A gear shaft runs at each end in a bearing set 0.2 mm off centre in a round holder. Turning both holders shifts the shaft and sets the play of its teeth. Only the outer holder can be reached once the gearbox is shut, so the inner one must follow it, or the shaft will tilt.

Design the link between them. It lies on the shaft's axis, inside a 10 mm bore that turns round it. The holders' inner floors face each other 102 mm apart. Behind each floor there is 4 mm of depth in which to drive the holder, with at least 0.4 mm free beyond that.

Setting swings the holders up to 45° either way, by hand, with about 5 N m. The two must never be assembled half a turn apart. It lives in gear oil. We build 600 a year.

The link has to pass a 10 mm bore and turn both holders by the same angle. An 8 mm bright bar of C45 leaves 1 mm all round, so the spinning shaft never touches it.

It is sawn to 110 mm: 102 between the floors and 4 in each holder. Each end has one flat, 4.5 mm long, that leaves 5.5 mm of the diameter. With a single flat the holders fit in one position only; two flats would also let them go together half a turn out. Both flats are milled in one set-up, so they lie in one plane.

At 5 N m the bar twists 5,000 × 102 / (80,000 × 402) = 0.016 rad, about 0.9°. On an offset of 0.2 mm, that shifts one shaft end by only 0.003 mm.

The part in build123d (millimetres):

```python
"""Tie bar.

It lies along z, the shaft's axis, with the outer holder toward +z. z = 0 is that holder's open end: its floor is at z = 15, and the inner holder's at z = -87.
"""

from collections import namedtuple
from dataclasses import dataclass
from build123d import *

STOCK = 3
LEAD_IN = 0.6
WAYS = {"+x": Vector(1, 0, 0), "-x": Vector(-1, 0, 0), "+y": Vector(0, 1, 0), "-y": Vector(0, -1, 0), "+z": Vector(0, 0, 1), "-z": Vector(0, 0, -1)}
PLANES = {"x": Plane.YZ, "y": Plane.XZ, "z": Plane.XY}
CUT = Mode.SUBTRACT


@dataclass(frozen=True)
class Seat:
    """A machined face or bore: all that lies within depth above the level is cut away, inside a circle d or a box."""
    way: str
    level: float
    d: float = 0
    at: tuple = (0, 0)
    depth: float = STOCK + 1
    box: tuple = ()  # from, to, from, to, corner radius
    mouth: float = None  # a bore that fits has a lead-in at this level


Bearing = namedtuple("Bearing", "bore outside width kind grams set_back", defaults=[0])  # set_back: of each face of a narrower outer ring
BEARINGS = {
    "6203": Bearing(17, 40, 12, "sealed ball", 65), "6205": Bearing(25, 52, 15, "sealed ball", 130), "6206": Bearing(30, 62, 16, "sealed ball", 200),
    "6208": Bearing(40, 80, 18, "sealed ball", 370), "6012": Bearing(60, 95, 18, "sealed ball", 420), "3204": Bearing(20, 47, 20.6, "double-row ball", 160),
    "NJ204": Bearing(20, 47, 14, "cylindrical roller", 110), "NJ1020": Bearing(100, 150, 24, "cylindrical roller", 1450),
    "32922": Bearing(110, 150, 25, "taper roller", 1250), "32928": Bearing(140, 190, 32, "taper roller", 2550), "22210": Bearing(50, 90, 28, "sealed spherical roller", 700),
    "GE50": Bearing(50, 75, 35, "sealed, PTFE-lined spherical plain", 550, 3.5)}  # ISO 12240-1
GEAR_JOINT_X = -320
ECCENTRICITY = 0.2
ECCENTRIC_RING_X = -248
ECCENTRIC_RING_LENGTH = 19
TIE_BAR_D = 8
TIE_BAR_FLAT = 5.5
TIE_BAR_KEYED = 4


def outline(corners):
    """A polygon; a corner's third number rounds it."""
    area = sum(a[0] * b[1] - b[0] * a[1] for a, b in zip(corners, [*corners[1:], corners[0]]))
    with BuildSketch() as sketch:
        Polygon(*[c[:2] for c in (corners if area > 0 else corners[::-1])], align=None)
        for u, v, *radius in corners:
            if radius:
                fillet(sketch.vertices().sort_by_distance((u, v, 0))[0], radius[0])
    return sketch.sketch


def rect(u0, u1, v0, v1, radius=0):
    return outline([(u, v, *[radius] * bool(radius)) for u, v in ((u0, v0), (u1, v0), (u1, v1), (u0, v1))])


def discs(d, *points):
    with BuildSketch() as sketch:
        with Locations(*(points or [(0, 0)])):
            Circle(d / 2)
    return sketch.sketch


def laid(sketch, axis, level):
    """The sketch on the plane across that axis: it reads (y, z) across x, (x, z) across y and (x, y) across z."""
    return Pos(WAYS["+" + axis] * level) * (PLANES[axis] * sketch)


def pad(sketch, axis, start, end, mode=Mode.ADD, edge=0):
    """Extrudes the sketch from start to end; edge rounds the rim at the end."""
    way = WAYS["+" + axis] * (1 if end > start else -1)
    solid = extrude(laid(sketch, axis, start), abs(end - start), dir=way, mode=Mode.PRIVATE if edge else mode)
    if edge:
        solid = Part([s.fillet(edge, s.faces().sort_by(Axis((0, 0, 0), way))[-1].edges()) for s in solid.solids()])
        if mode != Mode.PRIVATE:
            add(solid, mode=mode)
    return solid


def spun(profile, axis="z", at=(0, 0), mode=Mode.ADD):
    """Revolves a profile of (radius, place along the axis) about the axis through at."""
    plane, way = PLANES[axis], WAYS["+" + axis]
    origin = plane.from_local_coords(at)
    return revolve(Plane(origin, x_dir=plane.x_dir, z_dir=plane.x_dir.cross(way)) * outline(profile), Axis(origin, way), mode=mode)


def machine(seats):
    for s in seats:
        axis, sign = s.way[1], 1 if s.way[0] == "+" else -1
        top, r = s.level + sign * s.depth, s.d / 2
        if s.mouth is None:
            pad(rect(*s.box) if s.box else discs(s.d, s.at), axis, s.level, top, CUT)
        else:
            spun([(0, s.level), (r, s.level), (r, s.mouth - sign * LEAD_IN), (r + LEAD_IN, s.mouth), (0, s.mouth)], axis, s.at, CUT)


def bored(way, mouth, d, depth, at=(0, 0)):
    """A bore that fits, from a machined face."""
    return Seat(way, mouth - depth * (1 if way[0] == "+" else -1), d, at, depth, mouth=mouth)


ECCENTRIC_SEAT = bored("-z", 0, BEARINGS["NJ204"].outside, BEARINGS["NJ204"].width, (-ECCENTRICITY, 0))
ECCENTRIC_FLOOR = ECCENTRIC_SEAT.level + 1
TIE_HOLE_DEPTH = TIE_BAR_KEYED + 0.5
TIE_BAR_Z = (GEAR_JOINT_X - ECCENTRIC_RING_X - ECCENTRIC_RING_LENGTH, ECCENTRIC_FLOOR + TIE_BAR_KEYED)
TIE_BAR_FLATS = [Seat("+x", TIE_BAR_FLAT - TIE_BAR_D / 2, box=(-20, 20, *sorted((end + inward * TIE_HOLE_DEPTH, end - inward * 20)), 6)) for end, inward in zip(TIE_BAR_Z, (1, -1))]

with BuildPart() as p:
    pad(discs(TIE_BAR_D), "z", *TIE_BAR_Z)
    machine(TIE_BAR_FLATS)

result = p.part
```
